Customers purge and sample a high-purity gas line through a 1/4 inch male face seal, and this piece provides it on the outlet side of a hand valve. Its partner is a 9/16-18 female nut with a metal gasket that seals on a 7.85 mm ring; from the crest of that ring, the valve's 9.53 × 7.7 mm weld stub is butted on at 21.25 mm, and behind the stub the valve's way is 4.6 mm. A push-on cap with a 14 mm bore protects the thread in transit and covers the first 15 mm. Expect 20.7 bar if the line's regulator fails, −10 to 71 °C, and a spanner on the customer's nut whose torque must not reach the valve's tube joints; 1,200 pieces cover a year.

Seal, thread and weld end are one piece, turned from 316L bar and electropolished, so the port adds only one weld. A round bead on the front face bites into the gasket. The 12.2 mm nose behind it passes through the nut's thread and brings the bead to the gasket.

The 9/16-18 thread starts 4.8 mm from the bead's crest and is 8.75 mm long, with a 2.15 mm relief for the tool to run out.

A 15.875 mm hexagon, 3.5 mm thick, takes a second spanner. Without it the nut's torque would twist the valve's tube joints. It starts at 15.7 mm, so the transit cap goes fully home.

The bore is 4.6 mm, as in the valve. Its last 3 mm opens to 7.7 mm and the outside ends at 9.53 mm, which gives the butt weld the same wall on both sides. Gas pushes on the joint with only 2.07 × 48 = 100 N.

The part in OpenSCAD (millimetres):

```openscad
// Purge end. Face seal 1/4 male.

$fn = 96;
eps = 0.01;

STUB_BORE = 4.6;
BRANCH = 9.53;  // outside of the weld end, as on the valve's stub
BRANCH_BORE = 7.7;
EDGE = 0.3;  // broken edges
BEAD_HIGH = 0.4;
BEAD_WIDE = 1.4;
QUARTER_THREAD = 14.29;
QUARTER_BEAD = 7.85;
NOSE = 12.2;
NOSE_LONG = 4.8;
MALE_HEX_AT = 15.7;
MALE_AF = 15.875;
MALE_RELIEF = 2.15;
BLOCK = 28.5;
WELD_BORE_DEEP = 3;
PURGE_TIP = 35.5;
PURGE_HEX = 3.5;

foot = PURGE_TIP - BLOCK / 2;

module rod(d, z0, z1) {
    translate([0, 0, z0]) cylinder(d = d, h = z1 - z0);
}

// A rod with its lower edge chamfered.
module bevelled_rod(d, z0, z1, size) {
    rotate_extrude()
        polygon([[0, z0], [d / 2 - size, z0], [d / 2, z0 + size], [d / 2, z1], [0, z1]]);
}

// A hexagon with its corners turned off at both ends.
module hexagon(af, z0, z1, slope = 0.58) {
    corner = af / cos(30) / 2;
    r = af / 2 - 0.2;
    run = (corner + 0.1 - r) * slope;
    intersection() {
        translate([0, 0, z0]) linear_extrude(z1 - z0) circle(corner, $fn = 6);
        rotate_extrude()
            polygon([
                [0, z0], [r, z0], [corner + 0.1, z0 + run],
                [corner + 0.1, z1 - run], [r, z1], [0, z1]
            ]);
    }
}

// A face seal's round bead, with its crest on z = 0 and its foot above.
module bead(d) {
    r = (pow(BEAD_WIDE / 2, 2) + pow(BEAD_HIGH, 2)) / (2 * BEAD_HIGH);
    half = asin(BEAD_WIDE / 2 / r);
    steps = 24;
    rotate_extrude()
        polygon(concat(
            [for (i = [0 : steps])
                let (a = half * (2 * i / steps - 1))
                [d / 2 + r * sin(a), r - r * cos(a)]],
            [[(d + BEAD_WIDE) / 2, BEAD_HIGH + eps], [(d - BEAD_WIDE) / 2, BEAD_HIGH + eps]]
        ));
}

// The 9/16-18 thread of a face seal 1/4 male, its relief and its nose, measured from the bead.
module male_thread() {
    bevelled_rod(NOSE, BEAD_HIGH, MALE_HEX_AT + eps, EDGE);
    bevelled_rod(QUARTER_THREAD, NOSE_LONG, MALE_HEX_AT - MALE_RELIEF, 0.8);
}

difference() {
    union() {
        male_thread();
        hexagon(MALE_AF, MALE_HEX_AT, MALE_HEX_AT + PURGE_HEX);
        rod(BRANCH, MALE_HEX_AT + PURGE_HEX - eps, foot);
        bead(QUARTER_BEAD);
    }
    rod(STUB_BORE, 0, foot + eps);
    rod(BRANCH_BORE, foot - WELD_BORE_DEEP, foot + eps);
}
```
